We need the backbone of a quadcopter, 50 a year. It joins arms, legs, battery and cargo pod inside a thin shell. Measure x forward from the craft's centre and z up from the keel's underside.

- Two 35 mm carbon cross tubes, faced with glass where they meet aluminium, pass through it from side to side, at x 103.7, z 55.6 and at x −103.7, z 88.4. Elbows on them bear on its outer faces, 117 mm apart, each with a 4 mm peg: x 80, z 59.3 and x −80, z 84.7.
- Legs below: M5 at x 39, 93, −78 and −132, y ±46. On each side of each leg, a 72 × 14 × 3 mm aluminium doubler for two bolts is bonded under the keel.
- Pod below: M3 at x 138, −20 and −168, y ±26.
- Battery on top: 160 × 108 mm, 2.6 kg, centred, on 10 mm foam pads, with straps at x ±38 and a stop at each end, M3 at x ±94, y ±16.
- Circuit board: M3 at x −134 and −214, y ±36.
- Beacon under the pod: its lead goes down through a 5 mm hole with a rubber bush, at x 140, y 0.

A hard landing puts 770 N through the leg bolts. Each arm lifts with up to 50 N. Some damp gets in.

Legs push from below and tubes cross from side to side, so I want a floor with two upright walls. One sheet gives both: 1.5 mm 6061-T6, cut by laser and folded twice. T6 cracks in tight bends, so the inside radius is 4 mm and the folds run across the grain.

The walls leave 114 mm between them for the 108 mm battery. They are only as tall as the tubes need: 81 mm at the front, 114 mm at the rear and 72 mm between, which leaves about 8 mm of metal above each hole. The holes are 35.4 mm, for epoxy round the tubes. The tubes' glass face keeps the carbon off the aluminium, which it would corrode in the damp.

The leg bolts stand 11 mm inside the walls, so their load reaches the upright metal over a short piece of floor. Clinch nuts go into 6.4 mm holes, since a loose nut deep in the shell is hard to hold. Windows with rounded corners take weight out of floor and walls, and slots take the battery straps.

The part in FreeCAD (millimetres):

```python
"""Keel, in the hull's frame: x runs forward from the craft's centre, and z = 0 lies 72 above the keel's underside."""

import math

import FreeCAD as App
import Part
from FreeCAD import Vector

ARM_Z = 350  # arm axes above the ground
TRIM = 9  # the hull stands nose up, so that it lies level in cruise
FLOOR = 3
BELLY = -75
TUBE_D = 35
BOND = 0.4  # on the diameter, for epoxy
CROSS_X = 105  # from the centre to each cross tube, measured level while the keel stands nose up
ELBOW_PEG = (24, 4)
KEEL_T, KEEL_R, KEEL_HALF = 1.5, 4, 58.5
KEEL_FLAT = KEEL_HALF - KEEL_T - KEEL_R
KEEL_Z = BELLY + FLOOR
KEEL_TOP = KEEL_Z + KEEL_T
KEEL_AFT, KEEL_FORE = -141, 132  # ends of its walls
KEEL_PLAN = [(148, 36, 6), (KEEL_FORE, 48, 0), (KEEL_FORE, KEEL_FLAT, 0), (KEEL_AFT, KEEL_FLAT, 0), (KEEL_AFT, 50, 0), (-152, 43, 0), (-220, 43, 6)]
FORE_WALL, AFT_WALL = 9, 42  # tops of its walls over the cross tubes
KEEL_SIDE = [(KEEL_FORE, FORE_WALL, 16), (78, FORE_WALL, 10), (62, 0, 10), (-56, 0, 10), (-82, AFT_WALL, 16), (-128, AFT_WALL, 16), (KEEL_AFT, -45, 20)]
KEEL_WINDOWS = [(0, -31, 44, 44), (-100, -36, 44, 44), (102, -52, 42, 14), (-48, -32, 36, 36), (48, -32, 36, 36)]  # x, z, length, height
KEEL_FLOOR_WINDOWS = [(19, 0, 56, 62), (-116, 0, 24, 58), (116, 0, 24, 62), (-35, 0, 24, 34), (-173, 0, 72, 34)]
STRAP_X = 38
STRAP_W = 20
STRAP_Z = -62
STOP_STUD = (94, 16)
FRONT_LEG = dict(root=(27, 105), knee=(217, 263), foot=286, bolts=66)
REAR_LEG = dict(root=(-153, -69), knee=(-346, -301), foot=-287, bolts=-105)
LEG_BOLT_PITCH, LEG_BOLT_Y = 54, 46
PDB_X = -174
PDB_HOLES = (40, 36)
POD_SCREWS = [(-168, 26), (-20, 26), (138, 26)]
BEACON_WAY = (140, 0, 5)


def both(points):
    """Each point and its mirror image across the centre plane."""
    return [(p[0], side * p[1], *p[2:]) for p in points for side in (-1, 1)]


def round_trip(half):
    return [*half, *((p[0], -p[1], *p[2:]) for p in reversed(half))]


BODY = App.Placement(Vector(0, 0, ARM_Z), App.Rotation(Vector(0, 1, 0), -TRIM))


def in_hull(x, z):
    """A point beside the standing craft, in the hull's frame."""
    p = BODY.inverse().multVec(Vector(x, 0, z))
    return p.x, p.z


CROSS_HOLES = [in_hull(x, ARM_Z) for x in (CROSS_X, -CROSS_X)]
PEG_HOLES = [in_hull(way * (CROSS_X - ELBOW_PEG[0]), ARM_Z) for way in (1, -1)]


def rounded(points):
    """A flat face through (x, y, corner radius)."""
    corners = [Vector(x, y, 0) for x, y, radius in points]
    bends = []  # start, middle and end of each corner's arc, or the sharp corner alone
    for i, corner in enumerate(corners):
        radius = points[i][2]
        if not radius:
            bends.append([corner])
            continue
        back = (corners[i - 1] - corner).normalize()
        ahead = (corners[(i + 1) % len(corners)] - corner).normalize()
        half = back.getAngle(ahead) / 2
        reach = radius / math.tan(half)
        middle = corner + (back + ahead).normalize() * (radius / math.sin(half) - radius)
        bends.append([corner + back * reach, middle, corner + ahead * reach])
    edges = []
    for i, bend in enumerate(bends):
        edges.append(Part.LineSegment(bends[i - 1][-1], bend[0]).toShape())
        if len(bend) == 3:
            edges.append(Part.Arc(*bend).toShape())
    return Part.Face(Part.Wire(edges))


def window(x, y, length, width, radius):
    a, b = length / 2, width / 2
    return rounded([(x - a, y - b, radius), (x + a, y - b, radius), (x + a, y + b, radius), (x - a, y + b, radius)])


def disc(x, y, d):
    return Part.Face(Part.Wire(Part.makeCircle(d / 2, Vector(x, y, 0))))


def slot(x, y, length, width):
    """Round-ended, with its overall length along x."""
    r = width / 2
    a = length / 2 - r
    p1, p2 = Vector(x - a, y - r, 0), Vector(x + a, y - r, 0)
    p3, p4 = Vector(x + a, y + r, 0), Vector(x - a, y + r, 0)
    return Part.Face(Part.Wire([
        Part.LineSegment(p1, p2).toShape(),
        Part.Arc(p2, Vector(x + a + r, y, 0), p3).toShape(),
        Part.LineSegment(p3, p4).toShape(),
        Part.Arc(p4, Vector(x - a - r, y, 0), p1).toShape(),
    ]))


def leg_bolts(*legs):
    return both([(leg["bolts"] + way * LEG_BOLT_PITCH / 2, LEG_BOLT_Y) for leg in legs for way in (-1, 1)])


def keel_holes():
    """x, y, diameter: for clinch nuts, standoffs and studs, and the beacon's lead."""
    return [*((x, y, 6.4) for x, y in leg_bolts(FRONT_LEG, REAR_LEG)), *both([(x, y, 4.2) for x, y in POD_SCREWS]),
            *both([(PDB_X + way * PDB_HOLES[0], PDB_HOLES[1], 4.2) for way in (-1, 1)]), *both([(way * STOP_STUD[0], STOP_STUD[1], 3) for way in (-1, 1)]), BEACON_WAY]


def keel_floor():
    holes = [window(x, y, length, width, 8) for x, y, length, width in KEEL_FLOOR_WINDOWS]
    holes += [disc(x, y, d) for x, y, d in keel_holes()]
    return rounded(round_trip(KEEL_PLAN)).cut(holes)


def keel_wall():
    """Drawn in the hull's x and z."""
    wall = rounded([(KEEL_AFT, KEEL_TOP + KEEL_R, 0), (KEEL_FORE, KEEL_TOP + KEEL_R, 0), *KEEL_SIDE])
    holes = [disc(x, z, TUBE_D + BOND) for x, z in CROSS_HOLES]
    holes += [disc(x, z, ELBOW_PEG[1] + BOND) for x, z in PEG_HOLES]
    holes += [window(x, z, length, height, 6) for x, z, length, height in KEEL_WINDOWS]
    holes += [slot(x, STRAP_Z, STRAP_W + 5, 3) for x in (-STRAP_X, STRAP_X)]
    return wall.cut(holes)


wall = keel_wall().extrude(Vector(0, 0, KEEL_T))
wall.Placement = App.Placement(Vector(0, KEEL_T - KEEL_HALF, 0), App.Rotation(Vector(1, 0, 0), 90))

strip = Part.Face(Part.makePolygon([
    Vector(KEEL_AFT, -KEEL_FLAT, KEEL_Z),
    Vector(KEEL_FORE, -KEEL_FLAT, KEEL_Z),
    Vector(KEEL_FORE, -KEEL_FLAT, KEEL_TOP),
    Vector(KEEL_AFT, -KEEL_FLAT, KEEL_TOP),
    Vector(KEEL_AFT, -KEEL_FLAT, KEEL_Z),
]))
bend = strip.revolve(Vector(0, -KEEL_FLAT, KEEL_TOP + KEEL_R), Vector(-1, 0, 0), 90)

side = wall.fuse(bend)
floor = keel_floor().extrude(Vector(0, 0, KEEL_T))
floor.translate(Vector(0, 0, KEEL_Z))

result = floor.multiFuse([side, side.mirror(Vector(0, 0, 0), Vector(0, 1, 0))]).removeSplitter()
Part.show(result)
```
